We want an elastic body for a six-axis force sensor in a robot's tool flange, 1,000 a year. Strain gauges, 3 × 2.5 mm, will be bonded to it. It must measure 250 N and 25 N m and survive 70 N m.

Datum: its seat, z = 0. Outside, it sits in an 82 mm bore, 14.7 mm deep, and eight M3 × 16 screws at 37 mm radius, from 22.5°, hold it down; their heads must not stand out. Below the seat only the part outside 66 mm diameter is supported.

Inside, it carries the tool boss, 63 mm across. The boss rests at z = 8 on a face 32 mm across, with six M4 screws at 11.5 mm radius from 0°, three 4 mm pins at the same radius from 30°, and an 11.6 mm spigot in the middle. Only the pins may locate the boss, also when it warms. Clearance round the boss should be small but free. An O-ring of 1.5 mm cord seals it at z = 11.2; it lies in a groove in the boss, 61.5 mm across at its floor, and presses on this part.

All six loads have to pass through sections that gauges can read, so I mill hub, spokes and rim from one piece. Joints between them would creep and spoil the zero. I choose 7075-T6 for its high yield.

Four spokes of 8 × 8 mm run 10 mm from the hub. A 25 N m tilt puts at most 467 N on each of two spokes and 467 × 10.75 / 85.3 = 59 MPa at the root. At 70 N m that is 165 MPa, and the leaves at the spokes' ends take at most 654 × 6 / 16 = 245 MPa, half the yield.

Each spoke ends in a leaf 1.5 mm thick and 20 mm long, with a slot behind it. The leaf gives along the spoke, so a side force is borne mostly by bending the two spokes that lie across it. Fillets of 2.5 mm ease the corners.

The pins sit in radial slots, so warmth can spread the boss without moving its centre. The rim stands 14.7 mm high, 0.4 mm clear of the boss. Its 63.8 mm bore squeezes the O-ring from 1.5 to 1.15 mm. The rubber carries a little load past the gauges, so the sensor is calibrated with the ring in place.

CAD program (CadQuery, mm):

```python
"""Sensor body. Its seat, the brief's z = 0, lies at z = 44.3 here. Each spoke ends in a leaf that gives along it, so a side force is borne mostly by bending the two spokes that lie across it."""

import math
import cadquery as cq

FIT = 0.02
LEAD = 0.5  # lead-in chamfer
CLEAR = {2: 2.4, 2.5: 2.9, 3: 3.4, 4: 4.5, 5: 5.5, 6: 6.6, 8: 9}
SUNK = {2: 4.2, 2.5: 5, 3: 5.8, 4: 7.5, 5: 9, 6: 10.5}
BODY_LENGTH = 59
TOOL_FACE = 65
BOSS_R = 31.5
TOOL_RECESS = 6.2
SENSOR_R = 41
BOSS_FLOOR = 6.5
SENSOR_SCREW_R = 37
SPOKE, SPOKE_DEPTH, SPOKE_FILLET, SENSOR_HUB_R, HUB_SCREW_R, BOSS_PILOT_R = 8, 8, 2.5, 16, 11.5, 6
LEAF_X, LEAF, LEAF_LENGTH, LEAF_SLOT = 26, 1.5, 20, 2.6  # the leaf across each spoke's end: its place, thickness and length, and the slot behind it
BOSS_Z = TOOL_FACE - TOOL_RECESS - BOSS_FLOOR
SENSOR_Z = BOSS_Z - SPOKE_DEPTH
RIM_SEAT = 5
HUB_SLOT = (1.5, 4.03)


def sensor_blank():
    """The turned body: a floor with a pilot bore, inside a raised rim."""
    recess = cq.Workplane("XY", origin=(0, 0, BOSS_Z)).circle(BOSS_R + 0.4).extrude(BODY_LENGTH - BOSS_Z + 1)
    blank = (
        cq.Workplane("XY", origin=(0, 0, SENSOR_Z))
        .circle(SENSOR_R - FIT)
        .circle(BOSS_PILOT_R)
        .extrude(BODY_LENGTH - SENSOR_Z)
        .cut(recess)
    )
    inner, outer = cq.selectors.RadiusNthSelector(0), cq.selectors.RadiusNthSelector(-1)
    blank = blank.edges("%CIRCLE").edges(inner).chamfer(0.3)
    blank = blank.faces("<Z").edges(outer).chamfer(LEAD)
    blank = blank.faces(">Z").edges(outer).chamfer(0.3)
    return blank.faces(">Z").edges(inner).chamfer(LEAD)


def sensor_window():
    """The opening between two spokes, from the hub out to the leaves."""
    side, end = SPOKE / 2, LEAF_LENGTH / 2
    root = math.sqrt(SENSOR_HUB_R**2 - side**2)
    middle = SENSOR_HUB_R * math.sqrt(0.5)
    return (
        cq.Workplane("XY")
        .moveTo(root, side)
        .lineTo(LEAF_X, side)
        .lineTo(LEAF_X, end)
        .lineTo(end, LEAF_X)
        .lineTo(side, LEAF_X)
        .lineTo(side, root)
        .threePointArc((middle, middle), (root, side))
        .close()
        .extrude(BODY_LENGTH)
        .edges("|Z")
        .fillet(SPOKE_FILLET)
    )


sensor = sensor_blank()

window = sensor_window()
for k in range(4):
    sensor = sensor.cut(window.rotate((0, 0, 0), (0, 0, 1), 90 * k))

# the slots behind the leaves, and those for the hub's dowels
leaf_slots = (
    cq.Workplane("XY")
    .polarArray(LEAF_X + LEAF + LEAF_SLOT / 2, 0, 360, 4)
    .slot2D(LEAF_LENGTH + LEAF_SLOT, LEAF_SLOT, 90)
    .extrude(BODY_LENGTH)
)
run, width = HUB_SLOT
hub_slots = (
    cq.Workplane("XY")
    .polarArray(HUB_SCREW_R, 30, 360, 3)
    .slot2D(run + width, width)
    .extrude(BODY_LENGTH)
)
sensor = sensor.cut(leaf_slots).cut(hub_slots)

# rim screws, with counterbores for socket heads, and hub screws
sensor = (
    sensor.copyWorkplane(cq.Workplane("XY", origin=(0, 0, BODY_LENGTH)))
    .polarArray(SENSOR_SCREW_R, 22.5, 360, 8)
    .cboreHole(CLEAR[3], SUNK[3], RIM_SEAT)
    .copyWorkplane(cq.Workplane("XY", origin=(0, 0, BOSS_Z)))
    .polarArray(HUB_SCREW_R, 0, 360, 6)
    .hole(CLEAR[4])
)

result = sensor
```
